A drone's propeller has two hinged blades held between two equal plates, 21.2 mm apart. We need 8,000 of these plates a year. From the rotor's axis:

- blade pivots at ±46 mm. Each is a shoulder screw with a 10 mm shank, 30 mm long, put in from the top; its nut must clamp the stack, not the shank's end;
- a friction washer, 40 mm across, round each pivot needs full support;
- two M6 screws at ±11 mm, square to the line of pivots;
- two 5 mm dowels at ±10 mm on that line. They stand in a seat whose holes are true to 0.02 mm, and any plate must fit any seat.

At top speed each blade pulls outward with 10 kN, shared by both plates. The propeller is exposed to spray and stones.

The shank settles the thickness. Two plates and the gap must exceed 30 mm, or the nut meets the shoulder before it clamps, so each plate needs more than 4.4 mm. At 5 mm the stack is 31.2 mm, and the shank still reaches 3.8 mm into the lower plate. Half the blade's pull bears there with 5,000 / 38 = 132 MPa, which 7075-T6 takes easily.

The outline is a plain slot shape, 132 × 42 mm, just large enough to back the washers. Its weakest section lies across the two M6 holes: 144 mm² at 35 MPa.

Laser cutting suits a flat part, but its edges are too rough for pivots and dowels. The pivot holes and one dowel hole are reamed in a jig. The other dowel hole is a milled slot, 5.02 mm wide and 5.2 mm long, along the line of pivots. Dowel hole and slot are held to 0.04 mm in position so that plates can be exchanged. With two round holes that wouldn't be enough: at the limits, plate and seat can still differ by 0.06 mm in spacing, and the play takes up only about 0.02 mm, so some plates wouldn't go on some seats. The slot leaves its dowel 0.1 mm either way. The round hole centres the plate, and both dowels still drive it.

Bare 7075 pits in spray, and stones chip paint, so the plates are anodised under their paint, with the reamed holes and the slot masked from both. The faces that the screws clamp are anodised only, as paint would creep there and slacken the screws.

The model, in CadQuery:

```python
"""Hub plate."""

import cadquery as cq

CLEAR = {3: 3.4, 4: 4.5, 5: 5.5, 6: 6.6, 8: 9.0}
PIN_FIT = 0.02
ROTOR_PIN_D = 5
HUB_PINS, PIN_SLOT_L = [(-10, 0), (10, 0)], 5.2  # the second dowel stands in a slot, so that any plate fits any seat
HUB_L, HUB_W, HUB_T, HUB_SCREW_Y, BLADE_AT = 132, 42, 5, 11, 46
BLADE_BOLT_D = 10

result = (
    cq.Workplane("XY")
    .slot2D(HUB_L, HUB_W)
    .extrude(HUB_T)
    .faces(">Z")
    .workplane(origin=(0, 0, HUB_T))
    .pushPoints([(0, -HUB_SCREW_Y), (0, HUB_SCREW_Y)])
    .hole(CLEAR[6])
    .pushPoints([(-BLADE_AT, 0), (BLADE_AT, 0)])
    .hole(BLADE_BOLT_D)
    .pushPoints(HUB_PINS[:1])
    .hole(ROTOR_PIN_D + PIN_FIT)
    # The second dowel's slot, milled along the line of pivots.
    .pushPoints(HUB_PINS[1:])
    .slot2D(PIN_SLOT_L, ROTOR_PIN_D + PIN_FIT)
    .cutBlind(-HUB_T)
)
```
